A servo rotor carries two rows of magnets on two steel cores, one behind the other on a shaft. The rows are turned 7.5° from each other. A divider between the cores must give both rows an end stop while they are bonded. Radii are from the shaft axis.

- Shaft: 50.05 mm diameter.
- Cores: 92.4 diameter over their ribs.
- Magnets: flat underside at radius 42.5, crown at 47, 30 wide. Both rows are pushed against the divider.
- Two 4 mm pins pass through from core to core, at radius 34, opposite each other.
- A glass-fibre band is wound tight over each row, from radius 47 at the crowns.
- It should not lead flux from one row to the other.
- Up to 3,000 rpm; 4,000 pieces a year.

Unlike poles partly face each other across the divider, so a magnetic sheet would short some of their flux. Stainless 304 is practically non-magnetic and cheap as sheet.

A flat ring 1 mm thick does the job, laser-cut and then tumbled. Its outside is 92.4, level with the cores' ribs. It backs each magnet over 3.7 of the 4.5 mm at the crown and stays below the bands.

The cores and pins already locate everything, so the ring needs no fits of its own. The bore is 50.3, which slides over the shaft with 0.12 mm all round. The pin holes are 4.5 for 4 mm pins, so they can't fight the cores' alignment.

The part in CadQuery (millimetres):

```python
"""Magnet stop. It lies between the cores, and both rows of magnets are pushed against it."""

import math
import cadquery as cq

CLEAR = {2: 2.2, 2.5: 2.7, 3: 3.4, 4: 4.5, 5: 5.5, 10: 11}


def polar(radius, angle):
    return radius * math.cos(math.radians(angle)), radius * math.sin(math.radians(angle))


def ring_of(circle, count, start=0):
    return [polar(circle / 2, start + 360 / count * k) for k in range(count)]


CORE_RIBS = 92.4
CORE_BORE = 50
STOP_T = 1
ROTOR_PINS = ring_of(68, 2)

stop = (
    cq.Workplane("XY")
    .circle(CORE_RIBS / 2)
    .circle(CORE_BORE / 2 + 0.15)
    .pushPoints(ROTOR_PINS)
    .circle(CLEAR[4] / 2)
    .extrude(STOP_T)
)

result = stop
```
